The suction channel of a squeegee is open at both ends. Design the plug that shuts one; both ends are alike, so we need 2,000 a year.

Here is the channel's section, with heights from the lower edge of the rear blade when it is straight, and distances forward from the rear blade's inner face. The floor is at height 4 in work, so both blades, which are clamped down to height 22, trail back below it; the front blade's lower edge is at height 2 when it is straight. As the blades wear, two shims are taken out above the squeegee's wheels, and the beam sinks by 2 mm with each. The rear blade ends at height 62. Above it the rear wall lies at -3.1. The roof is at 64, with 2 mm corner radii. The front wall's inner face lies at 20.3 at its foot, height 22, and at 19.2 under the roof. Below that foot the channel reaches to the front blade, at 27.1. A clamping strip stands 1.5 mm proud of the rear blade between heights 22 and 40.

Suction is up to 12 kPa. The plug meets dirty water and detergent, and the blades beside it must still flex.

The plug has to fill an odd section with a soft blade on two sides, so it must be soft itself. I cut it from 8 mm nitrile sheet on a steel-rule die. The section is the same through the thickness, and a die is cheap at this volume.

The outline follows the channel: 28 to 31 mm wide below the front wall's foot, 20 to 23 mm above it, and 60 mm high. It is drawn 0.3 mm into both blades and the front wall, so it seals by light pressure. At the clamping strip the rubber gives way by 1.8 mm. The lower edge is level with the floor in work while both shims are in. With each shim that comes out, 2 mm is trimmed off it with a knife, since the plug would otherwise prop up the beam. When the blades get fresh edges and both shims go back in, a plug trimmed twice ends 4 mm above the floor and leaks, so a new one must be bonded in.

A straight foot would fail below height 22 in work. There the rear blade's free 22 mm bend into 18 mm of height, so its edge trails back by about 11 mm and would open a wedge beside the plug. The front blade's 20 mm need to trail back by about 8 mm, and the plug would block them. So the outline's foot leans back with the blades: its rear edge by 3 mm at height 13 and 11 mm at height 4, its front edge by 2 mm and 8 mm. While the squeegee is raised, the foot keeps the rear blade bent back beside it, about as far as the floor does; a new blade is slid up behind it. Worn blades are shorter and bend more sharply, so after the second trimming the rear blade's edge stands about 2 mm off the plug, and some air leaks in there.

It is bonded to the beam, not to the blades, so these can be changed. Suction on some 1,400 mm² pulls with 17 N, which the bond along roof and front wall carries at about 0.03 MPa.

The part in CadQuery (millimetres):

```python
"""End seal. x is the radius about the centre of the beam's rear arc: the rear blade's inner face lies at 594.8, and forward is toward smaller x. y is the height."""

import math
import cadquery as cq

REAR_ARC, FRONT_ARC = (293, 610), (419, 674)  # centre x and radius of the beam's two faces
BEAM_Z = (22, 72)
BEAM_WALLS = (11, 7, 8)
BEAM_DRAFT = 1.5
BLADE_HIGH = 62
STRAP_Z = 31
REAR_BLADE = (4, 42.5, 38)
TRAIL_R = 26
TRAIL_REACH = 38
SHIM_T = 2
LAY_OVER = BEAM_Z[1] - 2 * SHIM_T - TRAIL_REACH - TRAIL_R  # 4 mm, which bend the rear blade's edge back by 45 degrees
SEAL_ANGLE, SEAL_T = 35.5, 8  # the plugs that shut the channel's two ends
SEAL_LEAN = [(LAY_OVER, 11, 8), (13, 3, 2), (BEAM_Z[0], 0, 0)]  # heights, and how far the rear and the front blade trail back there in work


def polar(radius, degrees):
    return radius * math.cos(math.radians(degrees)), radius * math.sin(math.radians(degrees))


BEAM_SLOPE = math.tan(math.radians(BEAM_DRAFT))
rear_wall = lambda z, inward=0: REAR_ARC[1] - inward - (z - BEAM_Z[0]) * BEAM_SLOPE
front_wall = lambda z, inward=0: FRONT_ARC[1] + inward + (z - BEAM_Z[0]) * BEAM_SLOPE
REAR_SEAT, FRONT_SEAT = rear_wall(STRAP_Z, BEAM_WALLS[0]), front_wall(STRAP_Z)


def front_reach(radius, degrees):
    """How far an arc about the front centre lies from the rear centre."""
    along, aside = polar(FRONT_ARC[0] - REAR_ARC[0], degrees)
    return math.sqrt(radius ** 2 - aside ** 2) - along


def seal_section():
    """The channel's section from the front blade to the rear one, by radius of the rear arc; drawn a little into both. Its foot leans back with them."""
    (low, high), top = BEAM_Z, BEAM_Z[1] - BEAM_WALLS[2]
    front = lambda radius: round(front_reach(radius, SEAL_ANGLE) - 0.3, 1)
    blade, wall, inner = round(REAR_SEAT - REAR_BLADE[0] + 0.3, 1), round(rear_wall(top, BEAM_WALLS[0]), 1), front(front_wall(low, BEAM_WALLS[1]))
    heel, toe = [(blade + back, z) for z, back, _ in SEAL_LEAN], [(front(FRONT_SEAT) + back, z) for z, _, back in SEAL_LEAN]
    # the rear top corner's rounding starts right at the blade's upper edge
    corner_r = top - BLADE_HIGH
    dx, dy = polar(corner_r, 45)
    return (
        cq.Workplane("XY")
        .polyline([*heel, (blade, BLADE_HIGH), (wall, BLADE_HIGH)])
        .threePointArc((wall - corner_r + dx, BLADE_HIGH + dy), (wall - corner_r, top))
        .lineTo(inner + 1, top)
        .lineTo(inner, low)
        .polyline(toe[::-1], includeCurrent=True)
        .close()
    )


seal = seal_section().extrude(SEAL_T)
seal = seal.faces(">Y").edges("<X").fillet(2)  # front top corner

result = seal
```
